- Outer ring of a drone motor's bell: holds the magnets and closes their magnetic circuit. Datum: lower face, z up.
- Magnets: 42 arcs, 18 high from z = 0, backs at radius 44.0, glued to the ring. Each pole sends 76 µWb, half to each neighbour.
- Cap: aluminium spigot 88.28 across, pressed and bonded 6 mm deep from above; its lower 4 mm are teeth that stand between the magnets, and its shoulder rests at z = 20.
- Below: a fixed rim of 92 mm, its top at z = −0.5.
- Torque 5.2 N m; up to 5,280 rpm, where each 1.35 g magnet presses outward.
- Outside diameter at most 100 mm.
- Rain and farm chemicals.
- 1,500 a year.

Flux decides the wall. Half a pole's flux, 38 µWb, passes through 1.9 × 20 mm of steel at 1.0 T, which mild steel carries easily. Aluminium would not close the circuit, and stainless 304 hardly would. S235 does, and comes as tube.

Spinning loads it little: at 5,280 rpm a magnet presses with 0.00135 × 0.043 × 553² = 18 N, and all 42 together put about 3 MPa of hoop stress in the ring. The press fit asks more: 0.08/88.2 × 210,000 = 190 MPa cold if the spigot didn't give at all.

The bore is 88.2, which leaves 0.1 for glue behind the magnets and is 0.08 tight on the cap. Since the aluminium spigot is inside the steel, heat tightens that joint, so the hot fit has to be tested. The outside is 92, flush with the fixed rim below.

Inside and outside are turned in one chucking on the end of the tube, so the wall is even and the bell needs less balancing. The ring is then painted against rust, also behind the magnets but not on the cap's seat. Edges are broken by 0.3, except the lower inner one.

CAD program (CadQuery, mm):

```python
"""Rotor ring."""

import cadquery as cq

BREAK = 0.3
MOTOR_D = 92
STATOR_D = 83
RING_H = 20
AIR_GAP = 0.5
MAGNET_T = 2
BOND_LINE = 0.1
RING_BORE = STATOR_D + 2 * (AIR_GAP + MAGNET_T + BOND_LINE)

ring = (
    cq.Workplane("XY")
    .circle(MOTOR_D / 2)
    .circle(RING_BORE / 2)
    .extrude(RING_H)
    .faces(">Z")
    .edges()
    .chamfer(BREAK)
    .faces("<Z")
    .edges(cq.selectors.RadiusNthSelector(-1))
    .chamfer(BREAK)
)

result = ring
```
